Crews change batteries through the top of the fuselage, and this is the lid over that opening. It must continue the fuselage's outline: crown at z 138 in front and 149 behind, body up to 138 wide.

In mm, with x forward from the wing's leading edge and z up from the ground, the opening runs from x 208 to 6 and is 98 wide, with front corners cut 12 at 45 degrees. The lid rests on a sill at z 114. Two magnets of 6 diameter lie flush in the sill at x 201.5, 22 either side of centre. Behind the opening a notch 20 wide runs on to x −12, its rear corners cut 6 at 45 degrees, with its floor at z 144 and an M3 thread at x −3.

The packs and their strap reach z 127. Airflow lifts the lid with about 8 N. It should weigh little and open with one screw. 60 a year.

The lid carries 8 N and must be light, so it is a shell of foaming PLA, 1.2 mm thick, with side rims of 2 mm. It leaves 0.3 mm of gap all round.

It prints upright on its front wall. That wall is nearly 12 mm deep because it holds two magnets opposite those in the sill, each in a pocket 3 mm deep. They hold the front down without a tool.

At the back a tongue 19.4 mm wide fills the notch and takes the single M3 screw. The head sits in a 7 mm recess with 2.5 mm of material under it. That material is foam, so the screw may only be nipped up, to about 0.05 N m. A sloping gusset joins the tongue to the shell, where a plain step would crack first. There is also a 4 mm vent in the crown.

The part in CadQuery (millimetres):

```python
"""Battery hatch."""

import math
import cadquery as cq

LEFT, RIGHT = 1, -1
SIDES = (LEFT, RIGHT)
GLUE_GAP = 0.1
HATCH_GAP = 0.3
M3_CLEAR = 3.4
MAGNET_D, MAGNET_H = 6, 3
NOSE_ROWS = [(370, 8.5, 63, 80, 71.5, 2, 2), (362, 18, 53.5, 89.5, 71.5, 2, 2), (348, 27.5, 43.5, 99.5, 71.5, 2.05, 2.05),
             (328, 37, 33.5, 109.5, 71.5, 2.1, 2.1), (300, 46.5, 23.5, 119, 71.5, 2.15, 2.15), (268, 54.5, 15.5, 127.5, 71.5, 2.2, 2.2),
             (244, 59, 11.7, 132.4, 72, 2.25, 2.25), (222, 62.4, 9.2, 136, 72.4, 2.27, 2.27)]
FRONT_ROWS = [NOSE_ROWS[-1], (188, 65.9, 7, 140.3, 73.2, 2.3, 2.3), (148, 68.1, 6, 143.8, 74, 2.3, 2.3), (103, 69, 6, 146.5, 75, 2.3, 2.3),
              (54, 69, 6, 148, 75.5, 2.3, 2.3), (6, 69, 6, 149, 76, 2.3, 2.3)]
CENTRE_ROWS = [FRONT_ROWS[-1], (-30, 68.5, 7, 149.5, 77, 2.35, 2.3), (-65, 67.5, 10, 149.5, 80, 2.45, 2.3),
               (-100, 65, 16, 148, 84, 2.55, 2.3), (-136, 61, 26, 145, 89, 2.65, 2.3)]
POD_WALL = 1.2
HATCH_FRONT = 208
HATCH_HALF = 49
HATCH_SILL = 114
HATCH_CORNER = 12
HATCH_SCREW_X, TAB_HALF, TAB_END, TAB_SEAT, HATCH_VENT_X = -3, 10, -12, 144, 104
HATCH_MAGNETS = [(HATCH_FRONT - 6.5, side * 22) for side in SIDES]


def block(x, y, z):
    """A block between two values on each axis."""
    centre = (sum(x) / 2, sum(y) / 2, sum(z) / 2)
    return cq.Workplane("XY", origin=centre).box(abs(x[1] - x[0]), abs(y[1] - y[0]), abs(z[1] - z[0]))


def cylinder(x, y, z, d):
    """An upright cylinder between two heights."""
    return cq.Workplane("XY", origin=(x, y, z[0])).circle(d / 2).extrude(z[1] - z[0])


def prism(points, z):
    """An outline in plan, between two heights."""
    return cq.Workplane("XY", origin=(0, 0, z[0])).polyline(points).close().extrude(z[1] - z[0])


def both_sides(half):
    return half + [(x, -y) for x, y in reversed(half)]


def shrunk(row, side, belly, back):
    return (row[0], row[1] - side, row[2] + belly, row[3] - back, *row[4:])


def pod_point(row, angle):
    """On the superellipse of that row, at an angle above its waist."""
    x, half, belly, back, waist, above, below = row
    c, s = math.cos(math.radians(angle)), math.sin(math.radians(angle))
    high, power = (back - waist, above) if s > 0 else (waist - belly, below)
    reach = (abs(c) ** power + abs(s) ** power) ** (-1 / power)
    return cq.Vector(x, half * c * reach, waist + high * s * reach)


def pod_section(row):
    halves, step = [], math.pi / 8
    for side in SIDES:
        points = [pod_point(row, 90 - side * 22.5 * k) for k in range(9)]
        ways = [cq.Vector(0, way * side * row[1] * step, 0) for way in (1, -1)]
        halves.append(cq.Edge.makeSpline(points, tangents=ways, parameters=list(range(9)), scale=False))
    return cq.Wire.assembleEdges(halves)


def pod_body(rows, wall=0):
    """The pod between the first and the last row, or the room inside that wall."""
    sections = []
    for k, row in enumerate(rows):
        a, b = rows[max(k - 1, 0)], rows[min(k + 1, len(rows) - 1)]
        sections.append(pod_section(shrunk(row, *(wall * math.hypot(1, (b[i] - a[i]) / (b[0] - a[0])) for i in (1, 2, 3)))))
    return cq.Workplane(obj=cq.Solid.makeLoft(sections))


def hatch_outline(grow=0):
    half = HATCH_HALF + grow
    return both_sides([(HATCH_FRONT + grow, half - HATCH_CORNER), (HATCH_FRONT + grow - HATCH_CORNER, half), (FRONT_ROWS[-1][0] - 1, half)])


def tab_outline(grow=0):
    half = TAB_HALF + grow
    return both_sides([(FRONT_ROWS[-1][0] + 8, half), (TAB_END - grow + 6, half), (TAB_END - grow, half - 6)])


joint, half = FRONT_ROWS[-1][0], HATCH_HALF - HATCH_GAP - 2
tab_root = (
    cq.Workplane("XZ")
    .polyline([(joint - 2, TAB_SEAT), (joint + 4, TAB_SEAT), (joint + 12, 152), (joint - 2, 152)])
    .close()
    .extrude(TAB_HALF - HATCH_GAP, both=True)
)
hollow = (
    pod_body(FRONT_ROWS, POD_WALL)
    .intersect(block((HATCH_FRONT - 12, joint - 1), (-half, half), (HATCH_SILL - 1, 160)))
    .cut(tab_root)
)
tab = pod_body(CENTRE_ROWS).intersect(prism(tab_outline(-HATCH_GAP), (TAB_SEAT, 160)))
hatch = (
    pod_body(FRONT_ROWS)
    .intersect(prism(hatch_outline(-HATCH_GAP), (HATCH_SILL, 160)))
    .cut(hollow)
    .union(tab)
)
for side in SIDES:
    hatch = hatch.cut(block((joint - 1, joint + HATCH_GAP), (side * (TAB_HALF - HATCH_GAP), side * 60), (HATCH_SILL - 1, 160)))
hatch = (
    hatch
    .cut(cylinder(HATCH_SCREW_X, 0, (TAB_SEAT - 1, 160), M3_CLEAR))
    .cut(cylinder(HATCH_SCREW_X, 0, (TAB_SEAT + 2.5, 160), 7))
    .cut(cylinder(HATCH_VENT_X, 0, (140, 160), 4))
)
for x, y in HATCH_MAGNETS:
    hatch = hatch.cut(cylinder(x, y, (HATCH_SILL - 0.5, HATCH_SILL + MAGNET_H), MAGNET_D + 2 * GLUE_GAP))

result = hatch
```
